This cover closes the base of a small wing servo and carries one of its three mounting points. Datum: centre of the underside, x along the length, z up.

- Meets a case of 30 x 10 mm, corners R1, at z = 5.5. Four case posts, 0.8 mm square, reach down to z = 3.5; their outer faces are at x = ±11.85, y = ±3.95.
- Four 1.4 x 28 screws at (±13.5, ±3.5), heads 2.5 mm wide, tips between z = 28 and 29.
- Supports a circuit board of 23.4 x 7.6 x 0.8, underside at z = 2.6. Its +x end is notched from x = 10.6, 1.6 wide.
- Backs a glued motor, should it come loose: end face at z = 5.7, reaching x = 12.25.
- Closes a 1.4 mm wide lead notch in the 1.5 mm wall at -x, up to the lead at z = 6.75.
- Wing screw of up to 2.5 mm along y at z = -3, x = 0 ±1.5; its pad is 0.9 mm from mid-thickness.
- 60,000 a year.

One piece has to clamp, support, back and mount, and at 60,000 a year injection moulding does all that in one shot. Glass-filled nylon suits the thin walls and the screwed tab.

The mould opens across the broad faces, so its halves form the tab, its slot and the corner notches for the screw heads. A slide cores the inside. The ends and the base are drafted from mid-thickness.

The broad walls are 1 mm, to leave room for the 7.6 mm board; the end walls are 1.5 mm and the floor 1.2 mm. Ledges 0.9 mm wide round the screw bosses carry the board's corners.

A 1 mm rib stands through the board's notch up to z = 5.5, 0.2 mm short of the motor. A tongue 1.3 mm wide rises to z = 6.7 and shuts the lead notch.

The tab is 1.8 mm thick, so its face meets the pad. Its slot of 6.7 x 2.7 lets a 2.5 mm screw sit 2.1 mm either way. The head seats at z = 0.7 put the screw tips at 28.7.

The model, in build123d:

```python
"""Bottom cover."""

import math
from build123d import *

LENGTH, THICK, HEIGHT = 30, 10, 34
LOWER_SEAM = 5.5
CORNER_R = 1
BASE_CHAMFER = 0.4
DRAFT = 0.5  # the moulds open across the broad faces; slides core the insides
SLOPE = math.tan(math.radians(DRAFT))
WALL = 1
FULL_WALL = 1.5
FLOOR = 1.2
TAB_LONG = 10
TAB_THICK = 1.8
SLOT_LONG = 6.7
SLOT_WIDE = 2.7
FOOT_OUT, FOOT_R, FOOT_SLOT_Z = 5.8, 1.5, -3
SCREW_X = 13.5
SCREW_Y = 3.5
HEAD_D = 2.5
HEAD_NOTCH = 2.6
HEAD_SEAT = 0.7
SCREW_HOLE = 1.6
BOSS_R = 1.6
CORNERS = [(i, j) for i in (-1, 1) for j in (-1, 1)]
SCREWS = [(i * SCREW_X, j * SCREW_Y) for i, j in CORNERS]
FIT = 0.05
BACKSTOP_X = 10.9
BACKSTOP_WIDE = 1
BOARD_Z = 2.6
LEDGE = 0.9
CORE_D, LEAD_Z, NOTCH_WIDE = 1.3, 8.7, 1.4
UP = (Align.CENTER, Align.CENTER, Align.MIN)


def case_sketch(z):
    """The outside in plan; the end faces are drafted from mid-thickness."""
    x, y = LENGTH / 2, THICK / 2
    with BuildSketch(Plane.XY.offset(z), mode=Mode.PRIVATE) as sketch:
        Polygon((x, 0), (x - y * SLOPE, y), (y * SLOPE - x, y), (-x, 0), (y * SLOPE - x, -y), (x - y * SLOPE, -y), align=None)
        fillet([v for v in sketch.vertices() if abs(v.Y) > 1], CORNER_R)
    return sketch.sketch


def room_sketch(z, boss_r=BOSS_R, wall=WALL):
    """The inside in plan, between the four screw bosses."""
    with BuildSketch(Plane.XY.offset(z), mode=Mode.PRIVATE) as sketch:
        Rectangle(LENGTH - 2 * FULL_WALL, THICK - 2 * wall)
        with Locations(*[(x + math.copysign(boss_r, x), y + math.copysign(boss_r, y)) for x, y in SCREWS]):
            RectangleRounded(4 * boss_r, 4 * boss_r, 0.8, mode=Mode.SUBTRACT)
    return sketch.sketch


def drafted(sketch, amount):
    """A prism that narrows by the draft as it leaves its sketch, up or down."""
    return [Solid.extrude_taper(face if face.normal_at().Z * amount > 0 else -face, (0, 0, amount), DRAFT) for face in sketch.faces()]


def block_sketch(z, x0, x1, y0, y1):
    with BuildSketch(Plane.XY.offset(z), mode=Mode.PRIVATE) as sketch:
        with Locations(((x0 + x1) / 2, (y0 + y1) / 2)):
            Rectangle(abs(x1 - x0), abs(y1 - y0))
    return sketch.sketch


BOSS_X = SCREW_X - BOSS_R

y, rise = THICK / 2, THICK / 2 * SLOPE
with BuildPart() as part:
    extrude(case_sketch(0), LOWER_SEAM)
    with BuildSketch(Plane.YZ):  # the base is drafted from mid-thickness and chamfered
        Polygon((0, 0), (y - BASE_CHAMFER, rise), (y + 1, BASE_CHAMFER + 1), (y + 1, HEIGHT), (-y - 1, HEIGHT), (-y - 1, BASE_CHAMFER + 1), (BASE_CHAMFER - y, rise), align=None)
    extrude(amount=LENGTH, both=True, mode=Mode.INTERSECT)
    with BuildSketch(Plane.XZ) as tab:
        with Locations((0, -FOOT_OUT)):
            Rectangle(TAB_LONG, FOOT_OUT + FLOOR / 2, align=(Align.CENTER, Align.MIN))
        fillet(tab.vertices().group_by(Axis.Y)[0], FOOT_R)
        with Locations((0, FOOT_SLOT_Z)):
            SlotOverall(SLOT_LONG, SLOT_WIDE, mode=Mode.SUBTRACT)
    extrude(amount=TAB_THICK / 2, both=True)
    # Ledges round the screw bosses carry the board
    add(drafted(room_sketch(LOWER_SEAM), BOARD_Z - LOWER_SEAM), mode=Mode.SUBTRACT)
    with BuildSketch(Plane.XY.offset(BOARD_Z), mode=Mode.PRIVATE) as well:
        add(room_sketch(0, BOSS_R + LEDGE))
        shrink = 2 * SLOPE * (LOWER_SEAM - BOARD_Z) + 0.2
        Rectangle(2 * BOSS_X + 1, THICK - 2 * WALL - shrink, mode=Mode.INTERSECT)
    add(drafted(well.sketch, FLOOR - BOARD_Z), mode=Mode.SUBTRACT)
    # A rib stands through the board's notch and backs the motor's end
    add(drafted(block_sketch(FLOOR, BACKSTOP_X, LENGTH / 2 - FULL_WALL / 2, -BACKSTOP_WIDE / 2, BACKSTOP_WIDE / 2), LOWER_SEAM - FLOOR))
    # A tongue closes the notch under the lead
    tongue = LEAD_Z - 1.5 * CORE_D - 0.05 - LOWER_SEAM
    extrude(block_sketch(LOWER_SEAM, -LENGTH / 2 + FIT, FULL_WALL - LENGTH / 2, FIT - NOTCH_WIDE / 2, NOTCH_WIDE / 2 - FIT), tongue)
    with BuildSketch():
        with Locations(*[(x + math.copysign(HEAD_NOTCH / 2, x), y + math.copysign(HEAD_NOTCH / 2, y)) for x, y in SCREWS]):
            RectangleRounded(2 * HEAD_NOTCH, 2 * HEAD_NOTCH, HEAD_D / 2)
    extrude(amount=HEAD_SEAT, mode=Mode.SUBTRACT)
    with Locations(*SCREWS):
        Cylinder(SCREW_HOLE / 2, LOWER_SEAM, align=UP, mode=Mode.SUBTRACT)

result = part.part
```
